We need the pane that hides the infrared sensors of a floor robot behind its bumper and still lets them see.

Datum: the bumper's vertical axis, at floor level. The bumper's side has an outside radius of 160 mm at 16 mm height, leans in by 0.6 mm up to 60 mm height, and is 2 mm thick. Its opening, seen from the front, is 268 × 17 mm with 5 mm corners, centred 44 mm up. That size holds in a plane 75 mm ahead of the axis, and each side closes in by 0.6° toward the front.

Five sensors look out radially between -52° and +52°. With the bumper pushed in, their lenses reach a radius of 153.5 mm, so stay outside 154.

The robot bumps into furniture at 0.3 m/s, all day. Buyers should see a plain black band. Quantity: 100,000 a year.

The pane has to pass infrared, look black and take knocks. Polycarbonate does all three with a dye that blocks visible light, and injection moulding gives the curve in one shot.

One pane covers the whole opening, so all five sensors share it. It follows the bumper's curve and lean. Its face lies 0.1 mm below the bumper's surface, so a flat wall meets the bumper first. Round the edge it is 0.15 mm smaller than the opening and closes in by the same 0.6°, so it enters from behind and centres itself.

A flange 1.4 mm thick and 271 × 20 mm in front view overlaps the opening by at least 1.5 mm all round. It is bonded to the bumper's inside, with 0.05 mm left for the adhesive. The pane's inner face is at about 156 mm radius, which leaves the lenses some 2.7 mm when the bumper is in.

The mould opens straight ahead, and its halves meet on the outside of the flange, where the joint line is hidden.

The part in FreeCAD (millimetres):

```python
"""Infrared window."""

import math
import FreeCAD as App
import Part
from FreeCAD import Vector

WALL = 2
DEEP_DRAFT = 0.6
BUMPER_R = 160
RIM_FOOT = 16
SHOULDER = 60
WINDOW = (268, 17, 44)  # width, height, middle


def window(width, height, middle=0, r=0, more=0, y=0):
    """A rounded rectangle about the y axis, grown by more."""
    radius = r + more
    dx = width / 2 - r
    dz = height / 2 - r
    arcs = []
    for sx, sz, start in ((1, 1, 0), (-1, 1, 90), (-1, -1, 180), (1, -1, 270)):
        points = []
        for angle in (start, start + 45, start + 90):
            a = math.radians(angle)
            points.append(Vector(sx * dx + radius * math.cos(a), y, middle + sz * dz + radius * math.sin(a)))
        arcs.append(points)
    edges = []
    for points, following in zip(arcs, arcs[1:] + arcs[:1]):
        edges.append(Part.Arc(*points).toShape())
        edges.append(Part.LineSegment(points[-1], following[0]).toShape())
    return Part.Wire(edges)


def turned(profile):
    """The profile (r, z) revolved about the z axis."""
    points = [Vector(r, 0, z) for r, z in profile]
    face = Part.Face(Part.makePolygon(points + points[:1]))
    return face.revolve(Vector(0, 0, 0), Vector(0, 0, 1), 360)


def bumper_window(more=0, taper=DEEP_DRAFT):
    """The opening for the infrared window; it narrows toward the front."""
    start, end = 75, BUMPER_R + 5
    outline = window(*WINDOW, 5, more, start)
    if not taper:
        return Part.Face(outline).extrude(Vector(0, end - start, 0))
    narrowing = (end - start) * math.tan(math.radians(taper))
    return Part.makeLoft([outline, window(*WINDOW, 5, more - narrowing, end)], True, True)


def window_band(outer, inner):
    """A ring that leans as the bumper's side does; radii at the bumper's foot."""
    return turned([(outer, RIM_FOOT), (outer - 0.6, SHOULDER), (inner - 0.6, SHOULDER), (inner, RIM_FOOT)])


inside = BUMPER_R - WALL - 0.05
pane = window_band(BUMPER_R - 0.1, inside - 0.5).common(bumper_window(-0.15))
flange = window_band(inside, inside - 1.4).common(bumper_window(1.5, 0))  # the flange that is bonded behind the opening

result = pane.fuse(flange).removeSplitter()
Part.show(result)
```
